In a battery cart's equipment bay, the hydraulic power pack shares the floor with live electrics. A wall must keep sprayed or leaking oil on its own side.

Positions: x along the cart from its middle, y from the middle line toward the doorway, heights above the bay floor.
- The oil tray fills x 100 to 980, y 340 to 1,540, and slides in through the doorway. Its pressure vessels reach a height of 330, the return filter on its tank 400.
- The neighbouring electrics tray ends at x = 55 and also slides out.
- A steel bulkhead stands at x = 1,060.
- The doorway's middle post spans x 62.5 to 92.5, with its back at y = 1,565.
- Cables and hoses cross between the two sides from height 386 upward.
- It carries no load but must not rattle on a moving cart. Twelve are needed a year.

Two sides of the oil tray need a wall: the one toward the electrics and the one toward the middle of the bay. The bulkhead and the door cover close the others. One sheet with a single fold makes both walls and leaves no joint at the corner.

I use 4 mm S235, laser cut and folded to an inside radius of 5 mm. The legs are 982 and 1,264 mm long. The long one stands at x = 78 to 82, which leaves 18 mm to the oil tray and 23 to the electrics tray. It ends 1 mm short of the doorway post, near enough for a weld to close the rest. A leg of 1,250 mm would leave a gap of 15 mm, through which oil could pass.

The height of 373 mm covers the vessels and all but the top 27 mm of the filter. The wall stays 13 mm under the lowest hose, so nothing has to be threaded through the wall. An unbroken weld along floor, bulkhead and post keeps oil from creeping past its edges, and the wall from rattling.

The door cover stands 2 mm off the post's face, so I ask its designer for a strip of foam tape down the post, 8 mm wide and 3 mm thick, to close that slot.

Spray from above 373 mm could still pass over the wall, so I ask the designer of the hydraulics to shield what lies higher. Every oil hose that rises above the wall needs a burst sleeve that starts below the wall's top on the oil side, and is clamped tight where the hose leaves the bay. The 13 mm under the lowest hose leave room for its sleeve. Only the return hose can't have such a start, since it begins on top of the filter, at 400. There a spray guard must wrap the filter from height 360 upward, 13 mm below the wall's top, and be tied round the start of the hose's sleeve, so that it covers the joint too and lets oil drip onto the tank.

CAD program (FreeCAD, mm):

```python
"""Partition."""

import math

import FreeCAD as App
import Part
from FreeCAD import Vector

BAY_Z = 115
FLOOR_T = 12
FLOOR_Z = BAY_Z + FLOOR_T
WEB_T = 20
BULKHEAD_X = (-920, 1070)
PARTITION_X, PARTITION_Y, PARTITION_TOP, PARTITION_T, PARTITION_R = 78, (-1564, -300), 500, 4, 5  # ends 1 short of the doorway's post, which the weld closes


PARTITION_LEGS = (BULKHEAD_X[1] - WEB_T / 2 - PARTITION_X, PARTITION_Y[1] - PARTITION_Y[0])


def make_partition():
    """Walls off the oil from the electrics; the outside of its corner is the origin.
    Its height runs along +Y, and its long leg along +Z toward the doorway.
    PARTITION_Y is negative toward the doorway; PARTITION_TOP and BAY_Z are heights above the ground."""
    (along, across), t = PARTITION_LEGS, PARTITION_T
    c = PARTITION_R + t  # both bends share the centre (c, c)
    outer_mid = c - c * math.sqrt(0.5)
    inner_mid = c - PARTITION_R * math.sqrt(0.5)
    plan = Part.Wire([
        Part.Arc(Vector(c, 0, 0), Vector(outer_mid, 0, outer_mid), Vector(0, 0, c)).toShape(),
        Part.LineSegment(Vector(0, 0, c), Vector(0, 0, across)).toShape(),
        Part.LineSegment(Vector(0, 0, across), Vector(t, 0, across)).toShape(),
        Part.LineSegment(Vector(t, 0, across), Vector(t, 0, c)).toShape(),
        Part.Arc(Vector(t, 0, c), Vector(inner_mid, 0, inner_mid), Vector(c, 0, t)).toShape(),
        Part.LineSegment(Vector(c, 0, t), Vector(along, 0, t)).toShape(),
        Part.LineSegment(Vector(along, 0, t), Vector(along, 0, 0)).toShape(),
        Part.LineSegment(Vector(along, 0, 0), Vector(c, 0, 0)).toShape(),
    ])
    return Part.Face(plan).extrude(Vector(0, PARTITION_TOP - FLOOR_Z, 0))


result = make_partition()
Part.show(result)
```
